Three electric leads come out of the cut end of a metal tube that slides 30 mm in use. The part wanted here keeps them off the edge and stops them from shifting.

- Tube: outside 12 x 20 with 4.5 mm corners, bore 8 x 16 with 2.5 mm corners. A slot 5.5 mm wide in one broad side starts 2.5 mm from the cut end. A stop screw runs in it, but does not reach into the bore.
- Leads: two of 1.8 mm and one of 1.4 mm. Their plugs are already on and are far larger than the leads.
- After fitting, the tube's end is pushed through a rubber lip of 11.6 x 19.6 and into a 12.5 x 20.5 bore, so nothing may stand out beyond the tube.
- It must stay in by itself while the leads flex.
- 1,200 a year, fitted by hand.

The plugs can't pass a small hole, so the leads have to enter from the side. I give each lead a hole of its own diameter and a 1 mm slit out to the edge. The lead is pushed in through the slit, which is narrower than the lead and keeps it there. The two thicker leads enter from one end of the oval and the thin one from the other, which leaves 2.4 mm of rubber between the two neighbouring slits.

That needs a soft, springy material, and EPDM pressed in a simple mould suits it. The plug is 8.6 x 16.6 mm, 0.3 mm oversize on each side of the bore, and holds by its squeeze. Its last half millimetre tapers to start it. It reaches 3.5 mm in, so its last millimetre lies over the end of the slot, where the stop screw can at most brush the rubber. A 1 mm flange covers the cut edge. At 11 x 19 mm it stays 0.5 mm inside the tube's outline and passes wherever the tube passes.

The model, in CadQuery:

```python
"""Tube grommet. Keeps the leads off the tube's cut end, and grips them. They are pushed in sideways, with their plugs on."""

import math
import cadquery as cq

TUBE_W, TUBE_H, TUBE_R, TUBE_WALL = 12, 20, 4.5, 2  # the tube's outside, its corner radius and its wall
LANES, LANE_SLIT = [(1.8, 1.7, -4.4), (1.8, -1.7, -4.4), (1.4, 0, 4.2)], 1  # size and place in the tube of the minus, plus and CAN leads, and the slits that they are pushed in by


def tray(w, h, r, rows):
    """A block with round corners through rows (z, inset): drafted walls and bevels."""
    sections = [
        cq.Sketch().rect(w - 2 * inset, h - 2 * inset).vertices().fillet(max(r - inset, 0.3)).moved(cq.Location((0, 0, z)))
        for z, inset in rows
    ]
    return cq.Workplane("XY").placeSketch(*sections).loft(ruled=True)


result = tray(TUBE_W - 1, TUBE_H - 1, TUBE_R - 0.5, [(-1, 0), (0, 0)]).union(
    tray(TUBE_W - 2 * TUBE_WALL, TUBE_H - 2 * TUBE_WALL, TUBE_R - TUBE_WALL, [(0, -0.3), (3, -0.3), (3.5, 0.3)])
)
for d, x, y in LANES:
    lane = cq.Workplane("XY", origin=(x, y, -1)).circle(d / 2).extrude(5)
    slit = cq.Workplane("XY", origin=(x, y + math.copysign(TUBE_H / 2, y), -1)).rect(LANE_SLIT, TUBE_H).extrude(5)
    result = result.cut(lane).cut(slit)
```
